We need the link between a small servo and a drone's control surface. The servo's arm and the surface's horn lie in one plane, both 1.5 mm thick. Their link holes are 14 mm from their pivots and 58 mm from each other. The holes are reamed to 2.05 mm in the arm and 2.07 mm in the horn.

Both turn up to 25 degrees each way. The servo stalls at 0.8 N m, so the link sees up to 63 N in push and pull, at 25 degrees, where the arm's lever has shrunk to 12.7 mm. Lost motion must stay small, because the surface could flutter.

Taking the plane of the arms as datum, a rib stands 11 mm away on one side, and the servo's case begins 5 mm away on the other. The link must come off for service. It sits outdoors in the airflow. Each aircraft has four, which makes 400 a year.

One bent wire does the work of rod and both pins, with no joint of its own to wear. I choose 2 mm spring steel, which fits the reamed holes closely.

Loaded along its axis, 58 mm of it would buckle only at about 460 N, seven times the load. But the straight part has to run beside the arms, 6.2 mm from their plane, so bending decides. That offset bends the wire with 63 x 6.2 = 391 N mm, or 500 MPa. In push the wire also bows 1.2 mm further out, which raises this to 63 x 7.4 = 466 N mm, or 590 MPa. Spring steel stands that and mild steel would not.

The bends have a radius of 4 mm, twice the wire's thickness. With the 6.2 mm offset, each leg is straight from 2.2 mm out, so a 1 mm push-on keeper fits on either side of arm and horn. The legs end 3 mm beyond the plane, 2 mm short of the servo's case. On the other side the wire clears the rib by 3.8 mm, and by 2.6 mm when a stalled servo bows it.

A thin zinc-flake coat keeps rust off.

The model, in FreeCAD:

```python
"""Pushrod."""

import math
import FreeCAD as App
import Part
from FreeCAD import Vector

LINK = 58
SERVO_DROP = 1.6
ROD_D = 2
ROD_OFFSET = 6.2
ROD_L = math.hypot(LINK, SERVO_DROP)
ROD_BEND = 2 * ROD_D
ROD_LEG = ROD_OFFSET + 3

z_end = ROD_OFFSET - ROD_LEG
z_bend = ROD_OFFSET - ROD_BEND
diag = ROD_BEND * math.sqrt(0.5)

# Ends of the straight runs
p1 = Vector(0, 0, z_end)
p2 = Vector(0, 0, z_bend)
p3 = Vector(ROD_BEND, 0, ROD_OFFSET)
p4 = Vector(ROD_L - ROD_BEND, 0, ROD_OFFSET)
p5 = Vector(ROD_L, 0, z_bend)
p6 = Vector(ROD_L, 0, z_end)

# Middles of the bends
m1 = Vector(ROD_BEND - diag, 0, z_bend + diag)
m2 = Vector(ROD_L - ROD_BEND + diag, 0, z_bend + diag)

path = Part.Wire([
    Part.LineSegment(p1, p2).toShape(),
    Part.Arc(p2, m1, p3).toShape(),
    Part.LineSegment(p3, p4).toShape(),
    Part.Arc(p4, m2, p5).toShape(),
    Part.LineSegment(p5, p6).toShape(),
])
profile = Part.Wire([Part.makeCircle(ROD_D / 2, p1)])
rod = path.makePipeShell([profile], True, False)

result = rod
Part.show(result)
```
